- First reduction of the drive that tilts a robot's wrist: a motor pinion turns this gear, and the gear turns its shaft.
- Datum: back of the bearing's inner ring on which the gear's hub rests. The bearing is 20 × 42 × 15, and only its inner ring may be touched.
- Motor pinion: 12 teeth, module 1.25, shift +0.4, from 4 to 28 above the datum, axis 72.5 away.
- Shaft: 24.04 across, with an 8 mm key 3 proud; its shoulder is at 48.
- On the far side, 107.5 from the shaft, stands another pinion of 39.5 mm radius.
- Torque: 82 N m rated, 260 N m peak, reversing. Oil bath.
- The shop has no machine to grind teeth.
- 400 a year.

A centre distance of 72.5 with 12 teeth leaves 104 for the gear, shifted by −0.4. Its tips are at a radius of 65.75 and pass the neighbouring pinion with 2.25 mm to spare.

16MnCr5 is turned, broached, hobbed and case-hardened, and then the bore is ground true. The teeth are 22 wide, 1 mm inside the pinion's at each end. They're cut thin by 0.13, so that they still run free after the quench.

The hub fills the whole 48 mm between bearing and shoulder, so the gear needs no spacer. The bore is 24, and the interference of 0.04 over that length, under a 40 mm hub, holds about 500 N m by friction. The peak is 260, and the key is there in reserve.

A nose of 29, 1 mm long, meets the inner ring and keeps the wider hub off the rest of the bearing.

CAD program (build123d, mm):

```python
"""Axis 5 first gear, about z. The back of the bearing's inner ring, the brief's datum, lies at z = 129, and the shaft's shoulder at z = 177."""

import math
from typing import NamedTuple
from build123d import *

LEAD_IN, SEAL_LEAD_IN = 1, (2.7, 6)  # a shaft that enters a lip seal has the cone of DIN 3760: deep, long


class Gear(NamedTuple):
    module: float
    teeth: int
    shift: float
    low: float
    high: float
    backlash: float = 0.02  # off each tooth
    fillet: float = 0  # in the root, where the hob leaves a large one


GEAR_5A = Gear(1.25, 104, -0.4, 134, 156, 0.13)
PINION_5A = Gear(2.5, 14, 0.4, 177, 206)
SMALL_KEY = (8, 7, 18)
KEY_DEPTH = {8: 4, 14: 5.5, 28: 10}
SEAT_5A = 24
GEAR_FLOOR = 128


def spot(axis, level, at=(0, 0)):
    return Vector({"x": (level, at[0], at[1]), "y": (at[0], level, at[1]), "z": (at[0], at[1], level)}[axis[-1]])


def on(way, level, spots=((0, 0),)):
    """A plane at each spot of a face that looks along way ("+x", "-y", ...)."""
    normal = spot(way, -1 if way[0] == "-" else 1)
    return [Plane(spot(way, level, at), x_dir=(0, 1, 0) if way[-1] == "x" else (1, 0, 0), z_dir=normal) for at in spots]


def across(axis, level):
    return {"x": Plane.YZ.offset(level), "y": Plane.XZ.offset(-level), "z": Plane.XY.offset(level)}[axis]


def polar(radius, angle, at=(0, 0)):
    return (at[0] + radius * math.cos(math.radians(angle)), at[1] + radius * math.sin(math.radians(angle)))


def corners(w, h, at=(0, 0)):
    return [(at[0] + i * w / 2, at[1] + j * h / 2) for i, j in ((-1, -1), (1, -1), (1, 1), (-1, 1))]


def linked(arcs):
    """The face within arcs (start, middle, end), joined by straight lines. Without a middle it is a chamfer."""
    edges = []
    for (a, m, b), following in zip(arcs, arcs[1:] + arcs[:1]):
        if (a - b).length > 1e-3:
            edges.append(Edge.make_line(a, b) if m is None else Edge.make_three_point_arc(a, m, b))
        if (b - following[0]).length > 1e-3:
            edges.append(Edge.make_line(b, following[0]))
    return Face(Wire(edges))


def outline(points):
    """A polygon of corners (u, v) or (u, v, radius); a negative radius is a chamfer."""
    arcs = []
    for before, here, after in zip(points[-1:] + points[:-1], points, points[1:] + points[:1]):
        p, radius = Vector(*here[:2]), here[2] if len(here) > 2 else 0
        a, b = (Vector(*before[:2]) - p).normalized(), (Vector(*after[:2]) - p).normalized()
        half = math.radians(a.get_angle(b)) / 2
        arcs.append((p + a * radius / math.tan(half), p + (a + b).normalized() * radius * (1 / math.sin(half) - 1), p + b * radius / math.tan(half)) if radius > 0 else (p - a * radius, None, p - b * radius))
    return linked(arcs)


def oblong(w, h, radius=0, at=(0, 0)):
    return outline([(*p, radius) for p in corners(w, h, at)])


def pad(axis, a, b, face, edges=(0, 0), draft=0):
    """A sketch extruded along an axis from a to b, with its rims at a and at b rounded, or chamfered by a negative size."""
    start, way = across(axis, a) * face, spot(axis, b - a)
    if draft:
        start = start if start.normal_at().dot(way) > 0 else -start
    solid = Solid.extrude_taper(start, way, draft) if draft else Solid.extrude(start, way)
    for level, radius in zip((a, b), edges):
        if radius:
            rim = [e for e in solid.edges() if all(abs((e @ t).dot(spot(axis, 1)) - level) < 1e-3 for t in (0, 0.5, 1))]
            solid = solid.fillet(radius, rim) if radius > 0 else solid.chamfer(-radius, None, rim)
    return solid


def turned(axis, profile, at=(0, 0)):
    """A profile of (radius, level) corners revolved about an axis."""
    return Solid.revolve(Plane.XZ * outline(profile), 360, Axis.Z).transform_shape(on("+" + axis, 0, [at])[0].reverse_transform)


def flank(gear, radius):
    """Half the angle that a tooth spans at that radius."""
    pressure, base = math.radians(20), gear.module * gear.teeth / 2 * math.cos(math.radians(20))
    here = math.acos(min(base / radius, 1))
    thick = math.pi / 2 + 2 * gear.shift * math.tan(pressure) - gear.backlash / gear.module
    return math.degrees(thick / gear.teeth + math.tan(pressure) - pressure - math.tan(here) + here)


def tip_d(gear):
    return gear.module * (gear.teeth + 2 + 2 * gear.shift)


def root_d(gear):
    return tip_d(gear) - 4.5 * gear.module


def toothed(gear, grow=0.0):
    """The outline of an involute gear, with a tooth on +x."""
    root, tip = root_d(gear) / 2 + grow, tip_d(gear) / 2 + grow
    radii = [root + gear.fillet + (tip - root - gear.fillet) * t for t in (0, 0.2, 0.45, 0.72, 1)]
    edges, step, foot = [], 360 / gear.teeth, flank(gear, radii[0]) + math.degrees(gear.fillet / root)
    for k in range(gear.teeth):
        up, down = ([polar(r, k * step + side * flank(gear, r)) for r in radii] for side in (-1, 1))
        edges += [Edge.make_spline([Vector(p) for p in up]), Edge.make_three_point_arc(up[-1], polar(tip, k * step), down[-1]), Edge.make_spline([Vector(p) for p in down[::-1]]),
                  Edge.make_three_point_arc(polar(root, k * step + foot), polar(root, (k + 0.5) * step), polar(root, (k + 1) * step - foot))]
        if gear.fillet:
            edges += [Edge.make_tangent_arc(polar(root, k * step + side * foot), polar(side, k * step + side * foot - 90), points[0]) for side, points in ((-1, up), (1, down))]
    return Face(Wire(edges))


def stepped(outside, inside=()):
    """A turned piece about z, from the (diameter, level) corners of its outside and of its bore, both from the low end up."""
    bore_line = [(d / 2, z) for d, z in inside[::-1]] or [(0, outside[-1][1]), (0, outside[0][1])]
    return turned("z", [(d / 2, z) for d, z in outside] + bore_line)


def steps(*lengths, chamfer=LEAD_IN, inside=False, seals=()):
    """Corners of a shaft or bore from (diameter, from, to) lengths, with a chamfer at each end and shoulder, or a seal's lead-in at the levels named."""
    points, side = [], -1 if inside else 1
    for k, (d, a, b) in enumerate(lengths):
        before, after = (lengths[i][0] if 0 <= i < len(lengths) else None for i in (k - 1, k + 1))
        broken = [other is None or side * (d - other) > 3 * chamfer for other in (before, after)]
        low, high = (SEAL_LEAD_IN if level in seals else (chamfer, chamfer) for level in (a, b))
        points += [(d - side * 2 * low[0], a), (d, a + low[1])] if broken[0] else [(d, a)]
        points += [(d, b - high[1]), (d - side * 2 * high[0], b)] if broken[1] else [(d, b)]
    return points


CONE_5 = (GEAR_FLOOR + 1, PINION_5A.high + 1)


class Turning(NamedTuple):
    """Corners of the outside and of the bore, milled features, teeth, and a keyway (wide, out to) on +x."""
    outside: list
    inside: list = []
    cuts: list = []
    gear: Gear = None
    keyway: tuple = None


def rim(gear):
    return (tip_d(gear), gear.low, gear.high)


def keyed_gear(lengths, gear, d, key=SMALL_KEY):
    """The keyway runs right through, and is 0.3 deeper than the key stands proud of the shaft."""
    return Turning(steps(*lengths, chamfer=0.4), steps((d, lengths[0][1], lengths[-1][2]), chamfer=0.5, inside=True), [], gear, (key[0], d / 2 + key[1] - KEY_DEPTH.get(key[0], 0) + 0.3))


GEAR_OF_5A = keyed_gear([(29, CONE_5[0], CONE_5[0] + 1), (40, CONE_5[0] + 1, GEAR_5A.low), rim(GEAR_5A), (40, GEAR_5A.high, PINION_5A.low)], GEAR_5A, SEAT_5A)
t = GEAR_OF_5A

with BuildPart() as piece:
    if t.gear:
        hub = [(root_d(t.gear) - 0.2 if d > tip_d(t.gear) - 3 and t.gear.low <= z <= t.gear.high else d, z) for d, z in t.outside]
        add([stepped([corner for corner, last in zip(hub, [None, *hub]) if corner != last]), pad("z", t.gear.low, t.gear.high, toothed(t.gear))])
    else:
        add(stepped(t.outside))
    removed = [stepped(t.inside)] if t.inside else []
    if t.keyway:
        removed.append(pad("z", t.outside[0][1], t.outside[-1][1], oblong(t.keyway[1], t.keyway[0], 0, (t.keyway[1] / 2, 0))))
    if removed or t.cuts:
        add(removed + [solid for cut in t.cuts for solid in cut.solids()], mode=Mode.SUBTRACT)

result = piece.part
```
